Below the door of a bench instrument, the cover's front has two equal openings, each 129.5 mm wide, one on either side of a finger recess; 600 closing pieces are needed a year. From the base plate's front face (x) and underside (z), the visible front follows a radius of 800 about (-768, 143.5) and turns under the plate with an outer radius of 22, in line with the column next to it, while the sheet that forms the sill's top has its underside at z 96. The plate is 12 mm thick, the cover slides onto it from the front, and a 20 mm wide steel tongue lying on the plate must meet this piece's inner face at x 18.9, z 12 to hold it.

Two openings of the same width let one part serve both sides. It is a plain strip of 1.5 mm steel, cut by laser, bent and rolled to one section, with no holes. Being the same steel as its neighbours, it can be welded to them and coated in one go.

The section starts 6 mm behind the plate's front face, as a flat lip lying against the underside. It then turns up with the 22 mm radius and runs into the large front curve. Lip and tongue thus hold the plate between them, and the front cannot lift or drop. The laser leaves the lip's rear edge sharp, and fingers meet it when the instrument is lifted by its underside. Its lower corner is therefore broken by 0.25 mm over the whole length, before the piece is welded and coated. The recess's sides stop at z 2.5, so below that the end next to the recess lies open too. As either end may come there, the outer corners of both are broken likewise, from the lip up to z 2.5. Where the other end is welded, the seam fills the break.

The upper edge ends at z 95.85 on the outer face, 0.15 mm under the top sheet. Being square to the sloping front, it rises to z 95.95 on the inner face, where 0.05 mm is left. That gap lets the two sheets be set together without forcing before the seam is welded; bending can use it up, and a high edge is then filed back first. The piece is 129.5 mm long and fills its opening from side to side.

CAD program (build123d, mm):

```python
"""Sill front. Here the base plate's front face lies at x 454 and its underside at z 25.5; the piece runs from y 0 to -129.5."""

from math import asin, cos, degrees, radians, sin
from build123d import *

Z = Vector(0, 0, 1)
SHEET = 1.5
FLOOR = 24
FRONT_C, FRONT_R, FRONT_ARC = Vector(-314, 169), 800, (27.8, -8.8)
CHIN_R = 22
CHIN_END = 448
SILL_Z = 123
DOOR_Y = 68
RECESS_W = 112
MID, CHAMBER = 64, 363
LEFT = MID - CHAMBER / 2
EDGE_BREAK = 0.25  # on the corners that fingers meet
OPEN_Z = FLOOR + 4  # the recess's sides stop here; below, the end next to them lies open


def way(angle):
    return Vector(cos(radians(angle)), sin(radians(angle)))


def meet(p, a, q, b):
    """Where the line through p at angle a meets the line through q at angle b."""
    return p + way(a) * ((q - p).cross(way(b)).Z / way(a).cross(way(b)).Z)


def side(y):
    """The plane for a side view at y; it extrudes toward -y."""
    return Plane.XZ.offset(-y)


def flank(points, t=SHEET):
    """The section of a bent sheet: its outer line turns left at each point (u, v, outer radius)."""
    corners, radii = [Vector(*p[:2]) for p in points], [p[2] for p in points[1:-1]]
    normals = [Z.cross(b - a).normalized() for a, b in zip(corners, corners[1:])]
    inner = [p + (m + n) * (t / (1 + m.dot(n))) for p, m, n in zip(corners, normals[:1] + normals, normals + normals[-1:])]
    with BuildSketch() as section:
        with BuildLine():
            FilletPolyline(*corners, radius=radii)
            FilletPolyline(*inner, radius=[r - t for r in radii])
            Line(corners[0], inner[0])
            Line(corners[-1], inner[-1])
        make_face()
    return section.sketch


def bent(plane, points, length, t=SHEET):
    add(Solid.extrude(plane * flank(points, t).face(), plane.z_dir * length))


def front_corner(a, b):
    """The corner between the front's tangents at angles a and b, with the front's radius."""
    p = meet(FRONT_C + way(a) * FRONT_R, a + 90, FRONT_C + way(b) * FRONT_R, b + 90)
    return p.X, p.Y, FRONT_R


def front_level(a, z):
    """Where the front's tangent at angle a reaches the height z."""
    return tuple(meet(FRONT_C + way(a) * FRONT_R, a + 90, Vector(0, z), 0))[:2]


CHIN = (*front_level(FRONT_ARC[1], FLOOR), CHIN_R)

end = degrees(asin((SILL_Z - 8 - FRONT_C.Y) / FRONT_R))
with BuildPart() as front:
    bent(side(0), [(CHIN_END, FLOOR), CHIN, front_corner(end, FRONT_ARC[1]), front_level(end, SILL_Z - SHEET - 0.15)], DOOR_Y - RECESS_W / 2 - LEFT)
    # Only the part below OPEN_Z has its outer corners broken, so it is parted from the rest for that
    level = Plane.XY.offset(OPEN_Z)
    upper = split(bisect_by=level, keep=Keep.TOP, mode=Mode.PRIVATE).solid()
    split(bisect_by=level, keep=Keep.BOTTOM)
    lip = front.edges().group_by(Axis.Z)[0].sort_by(Axis.X)[:3]  # its rear edge and both ends
    bend = front.edges().filter_by(GeomType.CIRCLE).group_by(Axis.Z)[0]  # the ends' outer arcs
    chamfer(lip + bend, EDGE_BREAK)
    add(upper)

result = front.part
```
